The cross tubes of a survey catamaran end in the open, over the hulls, where spray, ice and hands reach them. Close those ends.

The tube is aluminium, 50 mm outside, with a raw bore of 46 mm that isn't machined. Take its sawn end as datum: a pin crosses into the bore 32 mm inside, and its edge is at 29 mm. Outside the tube nothing limits you, but slings and sleeves mustn't catch on the end. There is no load beyond knocks. Sea water and air at -10 °C are normal, and the plug stays in for the boat's life.

16 a year.

A raw bore varies, so a press fit can't be trusted. The plug is bonded: its spigot is 45.5 mm across, which leaves 0.25 mm all round for adhesive. It reaches 16 mm in, well short of the pin, and a 1 mm chamfer leads it into the tube.

Outside, a rim 4 mm thick covers the sawn edge and ends level with the tube's 50 mm. Its outer corner is chamfered by 1 mm, so nothing catches.

The material is ASA, which bears sun and frost and doesn't corrode against aluminium. Sixteen a year are too few for a mould, and the shape is round, so it is turned from bar: spigot and rim first, then the outer end.

CAD program (FreeCAD, mm):

```python
"""Tube plug."""

import FreeCAD as App
import Part
from FreeCAD import Vector

RAW_GLUE = 0.25  # the bond line in the raw bore of a tube; glass beads in the adhesive keep it even
TUBE_D, TUBE_WALL = 50, 2
PLUG_RIM, PLUG_IN, PLUG_D = 4, 16, TUBE_D - 2 * TUBE_WALL - 2 * RAW_GLUE


def turned(*profile):
    """A solid of revolution about z, through (radius, z)."""
    points = [Vector(radius, 0, z) for radius, z in profile]
    face = Part.Face(Part.makePolygon(points + points[:1]))
    return face.revolve(Vector(0, 0, 0), Vector(0, 0, 1), 360)


r, inner = TUBE_D / 2, PLUG_D / 2
result = turned((0, PLUG_RIM), (0, -PLUG_IN), (inner - 1, -PLUG_IN), (inner, 1 - PLUG_IN), (inner, 0), (r, 0), (r, PLUG_RIM - 1), (r - 1, PLUG_RIM))
Part.show(result)
```
